A splicer opens this locked lid over the splice room of a wall box, and it must then swing at least 90° downward and keep dust and water jets out when shut (IP55). Taking x from the box's left end, y up from mid-height and z out from the wall, it covers x 0 to 297 and y -90 to 90 and turns on a 3 mm pin at y -86.5, z 148.5, between fixed knuckles 20.6 long, every 42 mm from x 11; its 4 mm foam gasket meets lips at z 145.6, 2 to 3 mm inside the lid's edges and at y -83 to -80 along the hinge, and two locks at x 49 and 278, y 72, take a 9 mm triangular key, turn 90° at up to 1 N m and hook under keepers at z 137.8, starting 11.5 mm to the right of each axis. Fittings below reach z 130 (past x 280, 135 near the hinge and 133 near the lock), a tray support z 138 at x 9 to 17, y -6 to 32, the left keeper z 141.3 at x 60.5 to 75.5 from y 65 up, ribs on the upper wall z 142 at x 88, 148 and 208 from y 79.8 up, and the bridge under the right-hand lip z 144 from x 289.5; V-0, 20,000 a year.

Sealing decides this lid. The locks are 229 mm apart and the foam pushes all round, so a flat plate would bow between them. I mould it in PC-ABS V0 with a 3 mm plate, 6 mm ribs, and beams 16 mm deep along the lock side and near both ends. The beams end at z = 133, clear of the fittings, the end beam passes beside the tray support, and the outer beam on the lock side passes 0.9 mm from the wall ribs.

The gasket seat lies at z = 148.3. That leaves 2.7 mm over the lips and squeezes the foam by a third. A low fence holds its inner edge, and the skirt's sloping inner face leads the lid over the lips.

Each lock sits in a 17.5 mm well, 10 mm deep, with an O-ring seat in its 4 mm floor. A broken ring below the floor stops the cam at both ends of its turn.

Seven knuckles fill the gaps in the hinge. They are windowed from both sides, so no long core pin is needed. The lid opens to 194°.

The gate leaves a stub 3.5 mm wide inside the label field. Cut off level with the knuckles, it would stand 0.7 mm high and a label would not lie flat, so I have it trimmed flush with the plate after moulding.

CAD program (FreeCAD, mm):

```python
"""Cover."""

from math import cos, radians, sin, tan
import FreeCAD as App
import Part
from FreeCAD import Vector

WIDTH = 180
HEIGHT = 152
FRONT, REAR = -WIDTH / 2, WIDTH / 2
CORNER = 3
WALL, PLAY = 3, 0.1
DRAFT, SHUT_DRAFT = 1, 3  # outer edge and lock wells; steel that shuts on steel
DEEP_DRAFT = 0.5  # ribs and beams
RIM = 144
COVER_END = 296.8
SKIRT_EDGE, SKIRT_LEAD = 0.9, 10  # the skirts' inner faces slope, and lead the lids over the lips
SKIRT, AXIS_INSET, KNUCKLE = 1.5, 3.5, 4.2  # the knuckles stand 0.7 proud, not flush, to bear a push at the stop
UNDER, HINGE_Z = HEIGHT - WALL, HEIGHT - AXIS_INSET
SKIRT_FOOT, NOTCH, NECK = HINGE_Z - AXIS_INSET, HINGE_Z - RIM, 5
COVER_HINGE = FRONT + AXIS_INSET
KNUCKLE_PITCH, KNUCKLE_GAP, KNUCKLE_COUNT = 21, 0.4, 14
KNUCKLES = [11 + k * KNUCKLE_PITCH for k in range(KNUCKLE_COUNT)]
COVER_KNUCKLES = KNUCKLES[1::2]
PIN_BORE = 3.2
GASKET_WIDTH = 4
GASKET_SEAT = 148.3
LID_RIB, LID_RIB_DEPTH, LID_BEAM_DEPTH = 1.8, 6, 16  # the beams keep the gaskets pressed between the locks
COVER_RIBS = (88, 148, 208)
COVER_BEAMS = (70, 78)
COVER_SEAL = (SKIRT, COVER_END - SKIRT, COVER_HINGE + NOTCH, REAR - SKIRT)
LABEL = (43, 254, -31, 31)  # the gate, at x 133, y 0, is trimmed flush, so that a label lies flat
COVER_LOCKS = [(49, 72), (278, 72)]
WELL, WELL_WALL, WELL_DEPTH, WELL_FLOOR = 17.5, 1.5, 10, 4
SEAT = HEIGHT - WELL_DEPTH
SHANK = 10
SQUARE_LENGTH = 4
RING_CORD = 1.5
RING_SEAT, RING_DEPTH = SHANK + 1.6 * RING_CORD, 2.5  # the O-ring is squeezed by a fifth
LEAD, LEAD_ANGLE, LEAD_ROUND = 1, 20, 0.3  # its lead-ins on seat and shank, ISO 3601-2: length, angle and edge radius
LEAD_RISE = LEAD * tan(radians(LEAD_ANGLE))
CAM_WIDTH = 10
CAM_BOSS = 14


def wedge(a, b, depth, inset_a, inset_b):
    """A centred block by its half widths, narrowed at its far end by the insets."""
    solid = Part.makeWedge(
        -a, 0, -b, -b + inset_b, -a + inset_a,
        a, abs(depth), b, b - inset_b, a - inset_a,
    )
    return solid.rotated(Vector(), Vector(1, 0, 0), 90 if depth > 0 else -90)


def disc(z, d, depth, draft=0, angle=360):
    """A round on the level z, or a sector of one."""
    height = abs(depth)
    foot, up = Vector(0, 0, min(z, z + depth)), Vector(0, 0, 1)
    if not draft:
        return Part.makeCylinder(d / 2, height, foot, up, angle)
    near, far = d / 2, d / 2 - height * tan(radians(draft))
    if depth < 0:
        near, far = far, near
    return Part.makeCone(near, far, height, foot, up, angle)


def block(z, edges, depth, r=0, grow=0, draft=0):
    """A block on the level z, by the edges of its rectangle."""
    a0, a1, b0, b1 = edges
    a, b = (a1 - a0) / 2 + grow, (b1 - b0) / 2 + grow
    inset = abs(depth) * tan(radians(draft))
    if r:
        r += grow
        x, y = a - r, b - r
        corners = [
            disc(0, 2 * r, depth, draft, 90).rotated(Vector(), Vector(0, 0, 1), 90 * k).translated(Vector(*spot, 0))
            for k, spot in enumerate([(x, y), (-x, y), (-x, -y), (x, -y)])
        ]
        solid = wedge(a, y, depth, inset, 0).multiFuse([wedge(x, b, depth, 0, inset), *corners]).removeSplitter()
    else:
        solid = wedge(a, b, depth, inset, inset)
    return solid.translated(Vector((a0 + a1) / 2, (b0 + b1) / 2, z))


def hinge_rod(r, length):
    """A cylinder on the hinge axis, to both sides of x 0."""
    rod = Part.makeCylinder(r, 2 * length)
    rod.Placement = App.Placement(Vector(-length, COVER_HINGE, HINGE_Z), App.Rotation(Vector(1, 1, 1), 120))
    return rod


def hinge_knuckle():
    """A knuckle with its neck, still without its bore."""
    length = (KNUCKLE_PITCH - KNUCKLE_GAP) / 2
    neck = block(HEIGHT - NECK, (-length, length, COVER_HINGE, COVER_HINGE + NOTCH), NECK)
    return hinge_rod(KNUCKLE, length).fuse(neck).removeSplitter()


def hinge_bores(part, spots):
    """Each knuckle is open to one side in its middle third and to the other at its ends, so its bore needs no core pin."""
    bore = hinge_rod(PIN_BORE / 2, (KNUCKLE_PITCH - KNUCKLE_GAP) / 2 + 1)
    third, slope = KNUCKLE_PITCH / 6, tan(radians(SHUT_DRAFT))
    grow, half = NOTCH * slope, PIN_BORE / 2 + PLAY
    y0, y1 = COVER_HINGE - half, COVER_HINGE + half
    middle = block(HINGE_Z + NOTCH, (-third, third, y0, y1), -NOTCH, grow=grow, draft=SHUT_DRAFT)
    ends = [
        block(HINGE_Z - NOTCH, (x0, x1, y0, y1), NOTCH, grow=grow, draft=SHUT_DRAFT)
        for x0, x1 in ((-KNUCKLE_PITCH / 2, -third), (third, KNUCKLE_PITCH / 2))
    ]
    for tools in ([bore], [middle], ends):
        part = part.cut([tool.translated(Vector(x, 0, 0)) for x in spots for tool in tools])
    return part


def lid_ribs(part, along, across, depth):
    """Ribs under a lid: (y, from x, to x) and (x, from y, to y)."""
    half = LID_RIB / 2
    boxes = [(x0, x1, y - half, y + half) for y, x0, x1 in along] + [(x - half, x + half, y0, y1) for x, y0, y1 in across]
    return part.multiFuse([block(UNDER, box, -depth, draft=DEEP_DRAFT) for box in boxes]).removeSplitter()


def lid_seat(part, seal):
    """The fence inside the gasket; within it the plate is thinner."""
    part = part.fuse(block(GASKET_SEAT, seal, -2, grow=-GASKET_WIDTH)).removeSplitter()
    return part.cut(block(UNDER, seal, -WALL, grow=-GASKET_WIDTH - SKIRT)).removeSplitter()


def lead_arc(x, z, start, end):
    """A rounded edge of the lead-in, by its centre and its angles."""
    angles = [radians(a) for a in (start, (start + end) / 2, end)]
    return Part.Arc(*[Vector(x + LEAD_ROUND * cos(a), 0, z + LEAD_ROUND * sin(a)) for a in angles])


def ring_seat():
    """The room for an O-ring under a well's floor, with a lead-in whose edges are rounded."""
    r, rim = RING_SEAT / 2, RING_SEAT / 2 + 1
    slope = 180 - LEAD_ANGLE
    lower = lead_arc(r + LEAD_ROUND, -LEAD - LEAD_ROUND * tan(radians(LEAD_ANGLE / 2)), 180, slope)
    upper = lead_arc(r + LEAD_RISE + LEAD_ROUND * tan(radians((90 - LEAD_ANGLE) / 2)), -LEAD_ROUND, slope, 90)
    points = [(rim, 0), (rim, 1), (0, 1), (0, -RING_DEPTH), (r, -RING_DEPTH)]
    outline = Part.makePolygon([upper.EndPoint, *[Vector(x, 0, z) for x, z in points], lower.StartPoint])
    lead = Part.LineSegment(lower.EndPoint, upper.StartPoint)
    section = Part.Wire([lower.toShape(), lead.toShape(), upper.toShape(), *outline.Edges])
    return Part.Face(section).revolve(Vector(), Vector(0, 0, 1), 360)


def lock_wells(part, locks):
    """Each has a seat for its O-ring, and a ring with a gap whose ends stop the cam."""
    outer = WELL + 2 * WELL_WALL
    floor = SEAT - WELL_FLOOR
    body = disc(UNDER, outer, floor - UNDER, DRAFT)
    hollows = [
        disc(HEIGHT, WELL, -WELL_DEPTH, DRAFT),
        ring_seat().translated(Vector(0, 0, SEAT)),
        disc(SEAT, SHANK + 0.3, -WELL_FLOOR),
    ]
    stop = (
        disc(floor, outer - 0.8, -SQUARE_LENGTH)
        .cut(disc(floor, CAM_BOSS + 1, -SQUARE_LENGTH))
        .cut(block(floor, (-CAM_WIDTH / 2, outer, -outer, CAM_WIDTH / 2), -SQUARE_LENGTH))
    )
    for x, y in locks:
        spot = Vector(x, y, 0)
        part = part.fuse(body.translated(spot)).removeSplitter()
        for hollow in hollows:
            part = part.cut(hollow.translated(spot))
        part = part.fuse(stop.translated(spot)).removeSplitter()
    return part


def well_mouths(part):
    circles = [e for e in part.Edges if isinstance(e.Curve, Part.Circle)]
    return [
        e for e in circles
        if abs(e.Curve.Radius - WELL / 2) < 0.01 and abs(e.Curve.Center.z - HEIGHT) < 0.01
    ]


edge = COVER_HINGE + NOTCH
plate = (0, COVER_END, FRONT - 10, REAR)
cover = block(SKIRT_FOOT, plate, HEIGHT - SKIRT_FOOT, CORNER, draft=DRAFT)
cover = cover.makeFillet(1, [e for e in cover.Edges if e.BoundBox.ZMin > HEIGHT - 0.1])
cover = cover.cut(block(SKIRT_FOOT, plate, GASKET_SEAT - SKIRT_FOOT, CORNER, -SKIRT_EDGE, SKIRT_LEAD))
cover = cover.cut(block(SKIRT_FOOT - 1, (-1, COVER_END + 1, FRONT - 11, edge), HEIGHT - SKIRT_FOOT + 2))
knuckle = hinge_knuckle()
cover = cover.multiFuse([knuckle.translated(Vector(x, 0, 0)) for x in COVER_KNUCKLES]).removeSplitter()

# Gasket seat, ribs and beams
cover = lid_seat(cover, COVER_SEAL)
cover = lid_ribs(cover, [(y, 6, 288) for y in (-50, 0, 36, *COVER_BEAMS)], [(x, -77, 84) for x in (7.5, *COVER_RIBS, 278)], LID_RIB_DEPTH)
cover = lid_ribs(cover, [(y, 78, 266) for y in COVER_BEAMS], [(7.5, -75, 82), (278, -75, 46), *[(x, *COVER_BEAMS) for x in COVER_RIBS]], LID_BEAM_DEPTH)
cover = lock_wells(cover, COVER_LOCKS)
cover = cover.makeFillet(0.8, well_mouths(cover))

# Outline of the label field
cover = cover.cut(block(HEIGHT, LABEL, -0.4, 10).cut(block(HEIGHT, LABEL, -0.4, 10, -1.2)))

cover = hinge_bores(cover, COVER_KNUCKLES)

result = cover
Part.show(result)
```
